Needed: the frame that lifts the middle tube of a telescopic column. It lies under the tube's end and hangs on three posts from a carriage above. Positions are from the column's axis, y to the rear.

- Tube: 146 mm square, 5 mm wall, 10 mm corner bevels, M6 threads at (±64.5, ±64.5).
- Posts, threaded M6, at (±52, 0) and (-48, -40). If the tube jams, the one at (-52, 0) pulls with up to 6.6 kN.
- Height available: 16 mm, screw heads included.
- As it rises it must clear a fixed drive. That reaches x = ±58 for y 9 to 26, narrowing to ±40 at y 54; ±43 for y -10 to 9, narrowing to ±34.3 at y -34; and no wider than that from there to y -58.
- It must also clear the motor's cable box, out to x = 52 for y -50 to -16.
- 150 a year.

The drive takes up most of the middle, so what remains is a ring with lands reaching in to the posts. I cut it from 12 mm plate of aluminium 6061-T6, with all its holes drilled in the same set-up. The outside repeats the tube's bevelled square.

The window follows the drive with about 1.5 mm of clearance and opens to x = 55 on the right for the cable box. On the left nothing sticks out in front of the drive, so I leave that side solid right up to it. It carries two posts, including the worst one.

That post is 16 mm from the tube's wall, so 6.6 kN bends the land with 106 N m. Over 30 mm of width this is 106,000 / 720 = 147 MPa, about half of the alloy's yield. Plain 6.6 mm holes take the screws from below. These need button heads, which are 3.3 mm high and make 15.3 mm in all; cap heads would make 18.

The part in FreeCAD (millimetres):

```python
"""Carrier frame. It reaches from the three posts out to the wall of the middle tube; z = 0 is its underside"""

import math

import FreeCAD as App
import Part
from FreeCAD import Vector

COLUMN_BEVEL = 10
CARRIER_FRAME_T = 12
MIDDLE_W = 146


def square(half, centre=(0, 0)):
    return [(centre[0] + a * half, centre[1] + b * half) for a, b in ((1, 1), (-1, 1), (-1, -1), (1, -1))]


def clear(m):
    return {2: 2.4, 3: 3.4, 4: 4.5, 5: 5.5, 6: 6.6, 8: 9}[m]


def outline(points):
    points = [Vector(x, y, 0) for x, y in points]
    return Part.Face(Part.makePolygon(points + points[:1]))


def octagon(w, bevel):
    a, b = w / 2, w / 2 - bevel
    return [(a, -b), (a, b), (b, a), (-b, a), (-a, b), (-a, -b), (-b, -a), (b, -a)]


def ports(w):
    """The screw ports in a section's corners"""
    return square(w / 2 - 8.5)


CARRIER_LEGS = [(52, 0), (-52, 0), (-48, -40)]


def rounded(points, r=7):
    points = [Vector(x, y, 0) for x, y in points]
    arcs = []
    for k, p in enumerate(points):
        a = (points[k - 1] - p).normalize()
        b = (points[(k + 1) % len(points)] - p).normalize()
        half = a.getAngle(b) / 2
        setback = r / math.tan(half)
        middle = p + (a + b).normalize() * (r / math.sin(half) - r)
        arcs.append((p + a * setback, middle, p + b * setback))
    edges = []
    for k, (start, middle, end) in enumerate(arcs):
        edges.append(Part.Arc(start, middle, end).toShape())
        edges.append(Part.LineSegment(end, arcs[(k + 1) % len(arcs)][0]).toShape())
    return Part.Face(Part.Wire(edges))


def both_sides(right):
    """An outline from its right half, front to rear."""
    return right + [(-x, y) for x, y in right[::-1]]


CARRIER_WINDOW = [(-36, -34), (-36, -59.5), (46, -59.5), (55, -51), (55, -14), (44.5, -6),
                  *both_sides([(44.5, 7.5), (59.5, 7.5), (59.5, 27), (42, 56)]), (-44.5, -11)]  # drive plate, motor and leads pass through
CARRIER_FRAME_HOLES = ports(MIDDLE_W) + CARRIER_LEGS

frame = outline(octagon(MIDDLE_W, COLUMN_BEVEL)).extrude(Vector(0, 0, CARRIER_FRAME_T))
frame = frame.cut(rounded(CARRIER_WINDOW).extrude(Vector(0, 0, CARRIER_FRAME_T)))
frame = frame.cut([Part.makeCylinder(clear(6) / 2, CARRIER_FRAME_T + 1, Vector(x, y, -0.5))
                   for x, y in CARRIER_FRAME_HOLES])

result = frame
Part.show(result)
```
